- Front half of a hand-tilted case for a Raspberry Pi Camera Module 2.
- Datum: middle of the tilt axis, which lies along y; x forward, z up.
- Rear half: meets this one at x 4.2, outline 37 x 36 mm. Two tongues on it reach to x 5.6, with outer faces at y ±16.3.
- Case screws: four tapping screws 2.2 x 16 along x, on 26 x 25 mm, heads seated at x -3.5.
- Camera: board 25 x 23.9 mm, corners of 2 mm radius, front face at x 6.5. Holes on 21 x 12.5 mm for 2 x 5 tapping screws. The lens is at z -2.6, level with the lower holes, and stands 5.2 mm before the board.
- A lead or aerial up to 5 mm thick leaves through the top.
- The camera's 16 mm ribbon leaves underneath, through a slit of 17 x 0.8 mm in the rear half's rim, which this half closes.
- Supporting arms begin at y ±18.8, and a bar passes 26.8 mm from the axis.
- Knocks of 3 N; storage up to 50 °C.
- 300 a year.

The lens tip sets the depth. It reaches x 11.7, so the inside of the front wall is at 11.9 and the 2 mm wall ends at 13.9. The corners then sweep 22.4 mm, clear of the bar.

Four posts, 4 mm across and 5.4 mm tall, carry the board at x 6.5. Corner bosses end at the same height. They are 2.4 mm in radius round each case screw. The screws bite over 6 mm, and their pilot holes stop 0.9 mm short of the outside.

A 6 x 14.5 mm slot opens before the lens, and a 5.5 mm hole in the top passes the lead. Six small round holes flank the slot.

PETG is printed with the front face on the bed and the open side up, so posts, bosses and pilot holes all stand upright without support.

CAD program (build123d, mm):

```python
"""Camera housing."""

from build123d import *

TAP_PILOT = 1.75
TIP_ROOM = 0.5
CAM_W, CAM_H, CAM_HALF, CAM_BACK, CAM_WALL, CAM_R = 37, 36, 9.7, -5.5, 2, 1.5
CAM_SCREW_PITCH = (26, 25)
CAM_SCREW_L = 16
CAM_WELL_DEPTH = 2
CAM_FRONT = CAM_BACK + 2 * CAM_HALF
FRONT_BOSS_R = 2.4
LENS_W, LENS_H, LENS_Z = 6, 14.5, -4
CAM_HOLES = [(7.5, -0.5, 4), (13.5, -0.5, 3), (6, -8, 2.6)]  # across, height, diameter
AERIAL_D, AERIAL_X, SEAM = 5.5, 8.6, 0.3
BOARD_PITCH, BOARD_LENS_Z = (21, 12.5), -2.6
BOARD_HOLES = [(side * BOARD_PITCH[0] / 2, BOARD_LENS_Z + row * BOARD_PITCH[1]) for side in (1, -1) for row in (0, 1)]
BOARD_POST_D = 4
BOARD_POST_H = 5.4
BOARD_X = CAM_FRONT - CAM_WALL - BOARD_POST_H
BOARD_SCREW_L = 5
BOARD_PILOT = 1.6


def housing_half(floor, way, side_wall, boss_r, boss_top):
    """An open box along x, its floor's outside at floor. The screw boss in each corner ends at boss_top, level with the front face of the camera's board."""
    plane = Plane((floor, 0, 0), x_dir=(0, way, 0), z_dir=(way, 0, 0))
    with BuildPart() as box:
        with BuildSketch(plane):
            RectangleRounded(CAM_W, CAM_H, CAM_R)
        extrude(amount=CAM_HALF)
        along = Axis(plane.origin, plane.z_dir)
        chamfer(box.faces().sort_by(along)[0].edges(), 0.5)
        chamfer(box.faces().sort_by(along)[-1].edges(), SEAM)
        with BuildSketch(plane.offset(CAM_WALL)):
            Rectangle(CAM_W - 2 * side_wall, CAM_H - 2 * CAM_WALL)
        extrude(amount=CAM_HALF, mode=Mode.SUBTRACT)
        with BuildSketch(plane.offset(CAM_WALL)):
            with GridLocations(CAM_W, CAM_H, 2, 2):
                RectangleRounded(CAM_W - CAM_SCREW_PITCH[0] + 2 * boss_r, CAM_H - CAM_SCREW_PITCH[1] + 2 * boss_r, boss_r)
            Rectangle(CAM_W - CAM_WALL, CAM_H - CAM_WALL, mode=Mode.INTERSECT)
        extrude(amount=abs(boss_top - floor) - CAM_WALL)
    return box.part


with BuildPart() as housing:
    add(housing_half(CAM_FRONT, -1, CAM_WALL, FRONT_BOSS_R, BOARD_X))
    with BuildSketch(Plane.YZ.offset(CAM_FRONT)):
        with Locations((0, LENS_Z)):
            SlotOverall(LENS_H, LENS_W, rotation=90)
        for y, z, d in CAM_HOLES:
            with Locations((y, z), (-y, z)):
                Circle(d / 2)
    extrude(amount=-CAM_WALL, mode=Mode.SUBTRACT)
    with BuildSketch(Plane.YZ.offset(BOARD_X)), Locations(*BOARD_HOLES):  # posts for the Raspberry Pi camera
        Circle(BOARD_POST_D / 2)
    extrude(amount=BOARD_POST_H)
    with BuildSketch(Plane.YZ.offset(BOARD_X)), Locations(*BOARD_HOLES):
        Circle(BOARD_PILOT / 2)
    extrude(amount=BOARD_SCREW_L + TIP_ROOM, mode=Mode.SUBTRACT)
    with BuildSketch(Plane.YZ.offset(CAM_BACK + CAM_WELL_DEPTH)), GridLocations(*CAM_SCREW_PITCH, 2, 2):
        Circle(TAP_PILOT / 2)
    extrude(amount=CAM_SCREW_L + TIP_ROOM, mode=Mode.SUBTRACT)
    with Locations((AERIAL_X, 0, CAM_H / 2)):  # for the camera's aerial or lead
        Hole(AERIAL_D / 2, CAM_WALL)

result = housing.part
```
